- Job: passes the drive of a robot's tool axis from a shaft inside the forearm to a parallel shaft beside it, one to one.
- Datum: front end of the shaft, z running back along it.
- Shaft: 20 mm across, with a 5 × 5 × 12 mm key that is sunk 3 mm.
- Mating gear: module 1.5, 40 teeth, 20 degrees, 60 mm between centres, 14 mm wide from z = 0.
- Behind it, at z = 17, another gear and a hollow shaft turn at a different speed.
- Torque: 15 N m at the peak, reversing; up to 1,400 rpm.
- Lubricated, closed room.
- 600 a year.

The mating gear and the one-to-one ratio fix the teeth: 40 of module 1.5, 63 mm over the tips and 14 mm wide. The peak puts 15 / 0.03 = 500 N on them, which is light. They are still case hardened, because wear would show as play at the tool.

The gear is turned from 16MnCr5, its keyway broached and its teeth hobbed; then it is hardened and the bore ground. A bore of 19.96 mm gives a press fit on the 20 mm shaft, so the reversing torque doesn't hammer the key.

The main shape choice is the short hub, 28 mm across, which brings the length to 16.5 mm. It ends 0.5 mm before the hollow shaft and keeps the teeth 3 mm away from the gear behind. At its corners the keyway leaves 1.5 mm of wall in the hub, which only spaces; the toothed part carries the torque.

The model, in CadQuery:

```python
"""Inner shaft gear."""

import math
import cadquery as cq


class Gear:
    def __init__(self, module, teeth, shift=0, thinning=0.025):
        self.module = module
        self.teeth = teeth
        self.shift = shift
        self.thinning = thinning  # of a tooth; a pair's backlash is the sum of both

    @property
    def tip(self):
        return self.module * (self.teeth + 2 + 2 * self.shift)


def polar(r, angle):
    return (r * math.cos(math.radians(angle)), r * math.sin(math.radians(angle)))


SMALL_KEY = (5, 5, 12, 3)
WRIST_GEAR = Gear(1.5, 40)
bore, outside, width, hub, length = 19.96, WRIST_GEAR.tip, 14, 28, 16.5


def involute(a):
    return math.tan(a) - a


def cut_teeth(wheel, gear, height):
    """Involute teeth of 20 degrees, the first on +X."""
    m, z, alpha = gear.module, gear.teeth, math.radians(20)
    base, root, tip = m * z / 2 * math.cos(alpha), gear.tip / 2 - 2.25 * m, gear.tip / 2 + 0.1 * m
    middle = math.hypot(base, math.sqrt(tip**2 - base**2) / 2)

    def half(r):
        thickness = (math.pi / 2 + 2 * gear.shift * math.tan(alpha) - gear.thinning / m) / z
        return math.degrees(thickness + involute(alpha) - involute(math.acos(min(base / r, 1))))

    gaps = cq.Workplane("XY").circle(gear.tip / 2 + 2).moveTo(*polar(base, -half(base)))
    for k in range(z):
        angle, following = 360 * k / z, 360 * (k + 1) / z
        gaps = (
            gaps.threePointArc(polar(middle, angle - half(middle)), polar(tip, angle - half(tip)))
            .lineTo(*polar(tip, angle + half(tip)))
            .threePointArc(polar(middle, angle + half(middle)), polar(base, angle + half(base)))
            .lineTo(*polar(root, angle + half(root)))
            .lineTo(*polar(root, following - half(root)))
            .lineTo(*polar(base, following - half(base)))
        )
    return wheel.cut(gaps.close().extrude(height))


def keyway_reach(bore, key):
    return bore / 2 + key[1] - key[3] + 0.3


def cut_keyway(wheel, bore, key):
    reach = keyway_reach(bore, key)
    return wheel.cut(cq.Workplane("XY").box(reach, key[0], 200).translate((reach / 2, 0, 0)))


gear = WRIST_GEAR
key = SMALL_KEY

wheel = (
    cq.Workplane("XY")
    .circle(outside / 2)
    .extrude(width)
    .edges("%CIRCLE")
    .chamfer(0.3)
    .faces(">Z")
    .workplane()
    .circle(hub / 2)
    .extrude(length - width)
    .faces(">Z")
    .workplane()
    .hole(bore)
    .edges(cq.selectors.RadiusNthSelector(0))
    .chamfer(0.5)
)
wheel = cut_keyway(wheel, bore, key)
wheel = cut_teeth(wheel, gear, width)

result = wheel
```
